An underwater glider rises when oil is pumped into a flexible vessel in its flooded nose. Design that vessel. It must take from 5 to 71 mL of mineral oil, with sea water outside at up to 20 bar and nearly the same pressure inside, down to 4 °C.

Its mouth is the datum. There it is clamped on a metal neck 26 mm across, with a 26.8 mm bead, which enters 10 mm. At the far end, the highest point when the robot stands nose up, a bleed valve with a 4 mm barbed stem 7 mm long must be clamped in.

The room ahead of the mouth is 50 mm across from 1 to 63 mm and narrows to 32 mm at 81; its axis lies 6 mm above the neck's. Quantity: 20 a year.

Nitrile rubber stands both the oil and the sea. Beyond the metal neck the bladder is moulded at 38 mL, midway between its limits: it folds to reach 5 mL and stretches to reach 71. A closed tube swells mostly in girth, so the belly stretches by about (71/38)^(1/2) = 1.37, which is still mild for nitrile.

The wall is nominally 1.5 mm, since inside and outside pressure nearly balance. The neck is 26 mm inside and straight for 10 mm, for seat and clamp. It widens to a 32 mm belly with a round end. At 35 mm outside and 6 mm off centre, the moulded shape still clears the 50 mm room. The full one does not: at about 46 mm outside it would reach 23 + 6 = 29 mm from the room's axis, where there are 25. It bears on the lower wall and shifts up by 4 mm, for which the room has space, so that wall must be smooth.

A teat with a 4 mm bore at the tip takes the bleed valve, so air collects where it can be let out. The vessel is 72.5 mm long.

It is pressed round a core and stripped off through the neck, which must stretch from 26 to 32 mm. Rounded shoulders help it over.

The part in build123d (millimetres):

```python
"""Bladder."""

from build123d import *

NIPPLE_NECK, NIPPLE_R, NIPPLE_L = 11, 13, 21
BLADDER_R, BLADDER_WALL, BLADDER_L = 16, 1.5, 48  # holds 38 mL beyond the metal neck as moulded: 5 mL collapsed, 71 mL stretched
TEAT_R, TEAT_L = 2, 7  # the bleed valve sits in the bladder's tip, which with the nose up is the top of the circuit
TEAT_END = BLADDER_L + BLADDER_R + BLADDER_WALL + TEAT_L
UP = (Align.CENTER, Align.CENTER, Align.MIN)


def rod(d, z0, z1, at=(0, 0), mode=Mode.ADD):
    with Locations((*at, z0)):
        Cylinder(d / 2, z1 - z0, align=UP, mode=mode)


def bladder_body(grow):
    """The bladder's inside, grown by so much; z = 0 is its mouth, and its tip points to -z."""
    neck, belly, shoulder = NIPPLE_R + grow, BLADDER_R + grow, NIPPLE_NECK - NIPPLE_L - 1
    with BuildPart() as body:
        with BuildSketch(Plane.XZ) as half:
            with BuildLine():
                Polyline((0, -BLADDER_L - belly), (0, 0), (neck, 0), (neck, shoulder), (belly, shoulder - 8), (belly, -BLADDER_L))
                RadiusArc((belly, -BLADDER_L), (0, -BLADDER_L - belly), belly)
            make_face()
            fillet(half.vertices().filter_by(lambda p: shoulder - 9 < p.Y < -1), 5)
        revolve(axis=Axis.Z)
        rod(2 * (TEAT_R + grow), -TEAT_END, -BLADDER_L)
        fillet(body.edges().filter_by(GeomType.CIRCLE).filter_by(lambda e: e.arc_center.Z < -BLADDER_L - BLADDER_R / 2).sort_by(Axis.Z)[-1], 2.5 - grow)
    return body.part


outside, inside = bladder_body(BLADDER_WALL), bladder_body(0)
with BuildPart() as bladder:
    add(outside)
    add(inside, mode=Mode.SUBTRACT)

result = bladder.part
```
